- Lid of an electrical cabinet that lies on its back on a vehicle; IP44.
- Datum: middle of the lid's outer face.
- Cabinet body: 594 × 394 mm, with inward lips whose top is 4.2 mm below the datum. A 4 mm foam seal between is to be squeezed to 2.7 mm.
- Two torque hinges, 4 N m each, are welded to one long side at ±200 mm.
- Two quarter-turn locks with M20 necks: at ±185 mm, 148 mm toward the other long side.
- An M6 earth stud: 160 mm to the rear, 150 mm toward the hinges.
- An aerial stands on it by a magnet.
- Opened by one hand from the rear end.
- Five a year.

The aerial's magnet needs steel, and five lids a year rule out pressing. So the door is laser-cut from 1.5 mm DC01, folded and powder-coated. With 1.5 mm of sheet and 2.7 mm of squeezed foam, its face comes exactly 4.2 mm above the lips.

It measures 600 × 400 mm outside, which leaves 1.5 mm all round the body. The four rims are 18 mm deep: they stiffen the sheet, shed rain past the seal and give the hinges a face to be welded to. The seal lies inside them, so the corners can stay open, with reliefs for the folds.

An 80 mm wide tab turns outward by 18 mm from the rear rim, near the lock side. There the hinges' 8 N m takes about 25 N to overcome, and the lid's weight some 20 N more. The locks sit in 20.5 mm holes.

The part in build123d (millimetres):

```python
"""Door."""

from functools import cache
from build123d import *

DOOR_L = 600
DOOR_W = 400
DOOR_RIM = 18
SHEET_T, SHEET_R = 1.5, 1.5
TAB_Y, TAB_W, TAB_OUT, TAB_DROP = 120, 80, 18, 5  # the door is lifted by a tab on its rear rim
LOCKS_AT, LOCK_HOLE = ((-185, -148), (185, -148)), 20.5
DOOR_EARTH_AT = (-160, 150)


def outline(corners, plane=Plane.XY):
    """A sketch through corners (x, y), rounded where a radius follows: (x, y, r)."""
    with BuildSketch() as sketch:
        Polygon(*[c[:2] for c in corners], align=None)
        for x, y, radius in (c for c in corners if len(c) == 3):
            fillet(sketch.vertices().sort_by_distance((x, y, 0))[0], radius)
    return plane * sketch.sketch


def both_sides(half):
    """The corners of a symmetric outline, from those on its +x side."""
    return [*half, *[(-c[0], *c[1:]) for c in reversed(half)]]


SHEET_OUT = SHEET_R + SHEET_T
DOOR_RELIEF = SHEET_OUT + 0.5
DOOR_HOLES = [*[(x, -y, LOCK_HOLE) for x, y in LOCKS_AT], (DOOR_EARTH_AT[0], -DOOR_EARTH_AT[1], 6)]


@cache
def make_door():
    """Lies on its outer face, with the rim folded up."""
    t = SHEET_T
    with BuildPart() as door:
        for across, along, plane in ((DOOR_W, DOOR_L, Plane.YZ), (DOOR_L, DOOR_W, Plane.XZ)):
            half = across / 2
            section = [(half, 0, SHEET_OUT), (half, DOOR_RIM), (half - t, DOOR_RIM), (half - t, t, SHEET_R)]
            extrude(outline(both_sides(section), plane), along / 2 - DOOR_RELIEF, both=True)
        rim, low = -DOOR_L / 2, DOOR_RIM + TAB_DROP
        tab = [(rim + t, DOOR_RIM - 1), (rim + t, low, SHEET_OUT), (rim - TAB_OUT, low), (rim - TAB_OUT, low - t), (rim, low - t, SHEET_R), (rim, DOOR_RIM - 1)]
        extrude(outline(tab, Plane.XZ.offset(-TAB_Y)), TAB_W / 2, both=True)
        for x, y, d in DOOR_HOLES:
            with Locations((x, y)):
                Hole(d / 2)
    return door.part


result = make_door()
```
